This part closes a leg's belt box and carries the motor and the screw's bearing housing. Datum: screw axis and the part's top face, with the motor toward −x.

- Below: the box's rim, 14 down. Outside it runs from x = −148 to 50 and is 84 wide; the room within runs from −138 to 36 and is 64 wide. M5 threads at (−141, ±35), (43, ±35) and (−50, ±37).
- On top at the datum: the housing, 66 square, with a 40 mm spigot 3 high. Four M6 screws on a 48 square come up through your part.
- On top at x = −99: the motor, with a 50 mm pilot and four M5 screws on a 70 circle. They end in a loose nut plate below, 62 square and 6 thick, with an M3 thread in its end.

The motor must shift 2.5 mm either way to tension the belt. The screw pushes down with up to 9,500 N. 240 a year.

I mill the plate from 6061, 14 thick, to the box's outline. A pocket 7 deep repeats the box's room from below and leaves a 7 mm web. The 6 mm nut plate lies wholly in this pocket, and with 1 mm on each side it cannot turn while the motor's screws are tightened.

The pilot hole and the four screw holes of the motor are slots that allow 2.5 mm each way. A sunk M3 hole through the end wall lines up with the nut plate's thread, so a screw there draws motor and nut plate outward.

The push should not rest on the web alone. On the two long sides the housing's edges lie 33 from the axis and the rims begin at 32, so there it also bears on the box's walls. A 40 mm bore centres the housing. The four corner screws' heads are sunk 5.5. Black anodising finishes the plate.

CAD program (build123d, mm):

```python
"""Drive plate. z = 0 is its underside, on the box's rim; the brief's datum, the top face, is at z = 14."""

import math
from build123d import *

CENTRES = 99
BOX_FROM = -148
BOX_TO = 50
BOX_W = 84
BOX_R = 2
ROOM_FROM = -138
ROOM_TO = 36
ROOM_W = 64
ROOM_R = 10.5
PLATE_T, PLATE_WEB, PLATE_SINK = 14, 7, 5.5
BOX_CORNER_SCREWS = [(x, y) for x in (-141, 43) for y in (-35, 35)]
BOX_MIDDLE_SCREWS = [(-50, -37), (-50, 37)]
JACK_SINK = 3.5
MOTOR_PILOT = 50
MOTOR_PCD = 70
MOTOR_SLIDE = 2.5
NUT_PLATE_T = 6
HOUSING_PILOT = (40, 3)
TIE = 48
LEAD_IN = 0.5
CLEAR = {3: 3.4, 4: 4.5, 5: 5.5, 6: 6.6, 10: 11}
SINK = {3: 6, 5: 9.5, 6: 11}
DOWN = (Align.CENTER, Align.CENTER, Align.MAX)
MOTOR_SCREWS = MOTOR_PCD / math.sqrt(2)


def hole(d, depth, lead_in=0.0):
    """A hole down from the current places, with a chamfer at its mouth."""
    Cylinder(d / 2, depth, align=DOWN, mode=Mode.SUBTRACT)
    if lead_in:
        Cone(d / 2, d / 2 + lead_in, lead_in, align=DOWN, mode=Mode.SUBTRACT)


def box_outline():
    with Locations(((BOX_FROM + BOX_TO) / 2, 0)):
        RectangleRounded(BOX_TO - BOX_FROM, BOX_W, BOX_R)


def box_room():
    with Locations(((ROOM_FROM + ROOM_TO) / 2, 0)):
        RectangleRounded(ROOM_TO - ROOM_FROM, ROOM_W, ROOM_R)


OUTWARD = Rot(0, -90, 0)  # z toward the motor's end
JACK = Pos(BOX_FROM, 0, PLATE_T - PLATE_WEB - NUT_PLATE_T / 2) * OUTWARD

with BuildPart() as plate:
    with BuildSketch():
        box_outline()
        with Locations((-CENTRES, 0)):
            SlotCenterToCenter(2 * MOTOR_SLIDE, MOTOR_PILOT + 0.2, mode=Mode.SUBTRACT)
            with GridLocations(MOTOR_SCREWS, MOTOR_SCREWS, 2, 2):
                SlotCenterToCenter(2 * MOTOR_SLIDE, CLEAR[5], mode=Mode.SUBTRACT)
    extrude(amount=PLATE_T)
    with BuildSketch():
        box_room()
    extrude(amount=PLATE_T - PLATE_WEB, mode=Mode.SUBTRACT)
    with Locations((0, 0, PLATE_T)):
        hole(HOUSING_PILOT[0], PLATE_T, LEAD_IN)
        with GridLocations(TIE, TIE, 2, 2):
            hole(CLEAR[6], PLATE_T)
        with Locations(*BOX_CORNER_SCREWS, *BOX_MIDDLE_SCREWS):
            hole(CLEAR[5], PLATE_T)
        with Locations(*BOX_CORNER_SCREWS):
            hole(SINK[5], PLATE_SINK)
    with Locations(JACK):
        hole(CLEAR[3], ROOM_FROM - BOX_FROM)
        hole(SINK[3], JACK_SINK)

result = plate.part
```
